This hollow link joins a robot's forearm to its fifth joint, whose axis crosses the forearm's at a right angle. All distances are from that crossing. The forearm's end face is 70 mm back, with a 66 mm pilot standing 2 mm proud, eight M4 threads on a 59 mm circle and a 3 mm dowel.

The joint's drive seats 65 mm out on a 68 mm spigot with twelve M3 screws on a 74 mm circle. Its flange is 84 mm across, and it reaches inward 97 mm from the seat at up to 68 mm diameter. A seal 86 mm across and 6 mm wide goes outside it, and the next link turns at 96 mm. That link has a dimple in its flank 101 mm out, on the side away from the forearm's dowel when the joint is at zero; this link needs one in line with it. Cables pass through. The driver board at the drive's inner end must be serviceable. Peak torque is 70 N m. 60 a year.

Two barrels meeting square, hollow throughout, would be wasteful to mill from solid, so I cast the link in A356 round a sand core. Both barrels are 93 mm across with 4 mm walls. In the whole tube 70 N m makes only 3 MPa. Where the corner is cut off, the section is an open channel, and its two sides, 89 mm apart, take the torque as 790 N each. Reckoned as cantilevers 75 mm deep and as long as the 123 mm opening, they see 26 MPa. A356 yields at about 80 MPa even as cast, so the wall is set by casting.

Only the joints and the cover's seat are machined. The forearm end has an 8 mm web with a 66.06 mm pilot bore, eight 4.5 mm holes and a 50 mm opening for cables. The drive end has a thick ring bored 68.06 mm with twelve M3 threads, then the bore for the seal, which leaves 3.5 mm of wall. It stops 95 mm out, 1 mm short of the turning link. The zero mark is a dimple 2.5 mm across, drilled in the flank 90 mm out on the side away from the dowel. It is 1.5 mm deep, so 2 mm of wall stays between it and the seal.

The outer corner is cut off at 45 degrees. Through that opening a straight driver reaches the forearm screws before the drive goes in, and the board afterwards. Two M3 bosses at its edge hold a cover.

The model, in FreeCAD:

```python
"""Wrist housing."""

import math
import FreeCAD as App
import Part
from FreeCAD import Vector

FOREARM = 540
CASE_FLANGE = 3
PILOT = 2
FLANGE_SCREWS = 12
LINK_SCREWS = 8
MARK_D, MARK_DEPTH, MARK_BACK = 2.5, 1.5, 5  # a dimple on each side of a joint's seam; the two are in line at the axis's zero

# The small joint drive. z runs toward the output from the seat of the reducer's flange.
barrel = 93
flange, pcd, flange_screw = 84, 74, 3
spigot, seat_t = 68, 8
out_z = 20
disc, disc_t = 66, 10
link_pcd = 59
web, web_bore = 8, 50
dowel = 3
seal, seal_h = 86, 6
disc_z = out_z + disc_t
face = disc_z - PILOT  # the next link's end face
rim = face - 1  # the end of the link that holds the drive
seat_depth = -CASE_FLANGE - seat_t  # the back of the ring that the drive is screwed to
web_back = disc_z + web

J5_SEAT = 68
FOREARM_END = 470  # the wrist housing is bolted on here, so that the forearm stands on the mill
CAST_R = 2.5  # inside corners of the castings
LINK_WALL = 4
COVER_BOSS = 9
COVER_SCREW = 3
LINK_CLEAR = 4.5
X = Vector(1, 0, 0)
Y = Vector(0, 1, 0)
Z = Vector(0, 0, 1)


def elbow_rows(d, down, out, throat):
    """Sections of two barrels that meet square: (y, z) on the inside of the bend, (y, z) on its outside, half width."""
    r, crown = d / 2, 0.36 * d
    rows = [(r, -down, -r, -down, r)]
    for k in range(5):
        c, s = math.cos(k * math.pi / 8), math.sin(k * math.pi / 8)
        rows.append((r + throat * (1 - c), -r - throat * (1 - s), -r + crown * (1 - c), r - crown * (1 - s), r))
    return [*rows, (out, -r, out, r, r)]


def slant(y, z, angle):
    """The plane on which a link's outer corner is cut off; its normal is turned by angle from +y toward +z."""
    return App.Placement(Vector(0, y, z), App.Rotation(X, angle - 90))


def circle_of(pcd, count, z=0, start=0):
    return [Vector(pcd / 2 * math.cos(a), pcd / 2 * math.sin(a), z) for a in (math.radians(start + 360 * k / count) for k in range(count))]


def rods(d, spots, way, length):
    return [Part.makeCylinder(d / 2, length, spot, way) for spot in spots]


def turned(profile):
    """Revolves (diameter, z) points about z."""
    points = [Vector(d / 2, 0, z) for d, z in profile]
    return Part.Face(Part.makePolygon(points + points[:1])).revolve(Vector(0, 0, 0), Z, 360)


def slopes_of(rows):
    """The step from each row to the next, and the rates at each row of curves that pass through all rows and never overshoot them."""
    steps = [(math.dist(a[:2], b[:2]) + math.dist(a[2:4], b[2:4])) ** 0.8 for a, b in zip(rows, rows[1:])]
    rates = [[(v - u) / h for u, v in zip(a, b)] for a, b, h in zip(rows, rows[1:], steps)]
    inner = [[2 * p * q / (p + q) if p * q > 1e-9 else 0 for p, q in zip(a, b)] for a, b in zip(rates, rates[1:])]
    return steps, [rates[0], *inner, rates[-1]]


def thinned(rows, wall):
    """The rows of the room that lies one wall inside."""
    out = []
    for row, rate in zip(rows, slopes_of(rows)[1]):
        ends = [Vector(row[0], row[1], 0), Vector(row[2], row[3], 0)]
        moved = []
        for i, end, far in ((0, ends[0], ends[1]), (2, ends[1], ends[0])):
            n = Vector(-rate[i + 1], rate[i], 0)
            n.normalize()
            moved.append(end + n * (wall * math.copysign(1, n.dot(far - end))))
        a, b = moved
        out.append((a.x, a.y, b.x, b.y, row[4] - wall))
    return out


def half_ellipse(row, side):
    """Four points that, with the weights 1, 1/3, 1/3, 1, give half an ellipse."""
    y0, z0, y1, z1, w = row
    return [Vector(0, y0, z0), Vector(side * w, y0, z0), Vector(side * w, y1, z1), Vector(0, y1, z1)]


def skin(rows, wall=0):
    """A link's outer body, lofted through one ellipse a row; with wall, the room inside it."""
    rows = thinned(rows, wall) if wall else rows
    steps, slopes = slopes_of(rows)
    weights = [1, 1 / 3, 1 / 3, 1]
    faces = []
    for a, b, p, q, h in zip(rows, rows[1:], slopes, slopes[1:], steps):
        span = (a, [v + h * r / 3 for v, r in zip(a, p)], [v - h * r / 3 for v, r in zip(b, q)], b)
        for side in (2, -2):
            surface = Part.BezierSurface()
            surface.increase(3, 3)
            for i, row in enumerate(span, 1):
                for j, (point, weight) in enumerate(zip(half_ellipse(row, side), weights), 1):
                    surface.setPole(i, j, point, weight)
            faces.append(surface.toShape())
    for row in (rows[0], rows[-1]):
        edges = []
        for side in (2, -2):
            curve = Part.BezierCurve()
            curve.setPoles(half_ellipse(row, side))
            curve.setWeight(2, 1 / 3)
            curve.setWeight(3, 1 / 3)
            edges.append(curve.toShape())
        faces.append(Part.Face(Part.Wire(edges)))
    shape = Part.makeCompound(faces)
    shape.sewShape()
    return Part.Solid(shape.Shells[0])


rows = elbow_rows(barrel, FOREARM - FOREARM_END, J5_SEAT + rim, 12)
seat_at = App.Placement(Vector(0, J5_SEAT, 0), App.Rotation(X, -90))
flange_z = FOREARM_END - FOREARM - face
cover = slant(-3, 3, 135)
cover_in = cover.Rotation.multVec(-Z)


def cover_spots(lift=0):
    return [cover.multVec(Vector(u, 0, lift)) for u in (-39, 39)]


def link_room():
    """The hollow of a link: inside its wall, less the seat rings, the flange webs and the cover's bosses."""
    room = skin(rows, LINK_WALL)
    room = room.cut(Part.makeCylinder(barrel / 2 + 6, 70, Vector(0, J5_SEAT + seat_depth, 0), Y))
    room = room.cut(Part.makeCylinder(barrel / 2 + 6, 30, Vector(0, 0, flange_z + web_back), -Z))
    edges = [e for f in room.Faces if isinstance(f.Surface, Part.Plane) for e in f.Edges]
    room = room.makeFillet(CAST_R, edges)
    return room.cut(rods(3 * COVER_SCREW + 2, cover_spots(6), cover_in, 6 + COVER_BOSS))


def seat_profile():
    """What is machined away for a drive: the spigot's bore, the room for the flange, the seal's bore."""
    low, bore = seat_depth - 0.5, spigot + 0.06
    seal_z = rim - seal_h
    return [(0, low), (bore, low), (bore, -CASE_FLANGE - 0.4), (bore + 0.8, -CASE_FLANGE),
            (flange + 0.6, -CASE_FLANGE), (flange + 0.6, seal_z), (seal, seal_z), (seal, rim - 0.4), (seal + 0.8, rim), (0, rim)]


def output_flange(depth):
    """Pilot, screw holes and dowel hole of the face that is bolted to the forearm."""
    pilot = disc + 0.06
    return [
        turned([(0, face), (pilot + 0.8, face), (pilot, face + 0.4), (pilot, disc_z), (0, disc_z)]),
        *rods(LINK_CLEAR, circle_of(link_pcd, LINK_SCREWS, face, 180 / LINK_SCREWS), Z, PILOT + depth + 0.1),
        *rods(dowel + 0.02, [Vector(link_pcd / 2, 0, face)], Z, PILOT + depth + 0.1)]


casting = skin(rows).cut(link_room())

# cover
corner = Part.makeCylinder(150, 120).transformed(cover.toMatrix())
casting = casting.cut(corner)
casting = casting.cut(rods(COVER_SCREW, cover_spots(), cover_in, COVER_BOSS + 0.2))

# seat of the drive
seat = [turned(seat_profile()),
        *rods(flange_screw, circle_of(pcd, FLANGE_SCREWS, -CASE_FLANGE), -Z, -CASE_FLANGE - seat_depth + 0.2)]
for tool in seat:
    casting = casting.cut(tool.transformed(seat_at.toMatrix()))

# flange to the forearm
for tool in [*output_flange(web), *rods(web_bore, [Vector(0, 0, face)], Z, PILOT + web + 0.1)]:
    casting = casting.cut(tool.translated(Vector(0, 0, flange_z)))

# the dimple lies on the flank, beside the seam that turns
mark = seat_at.multVec(Vector(-barrel / 2, 0, rim - MARK_BACK))
casting = casting.cut(Part.makeCylinder(MARK_D / 2, MARK_DEPTH + 1, mark - X, X))

result = casting
Part.show(result)
```
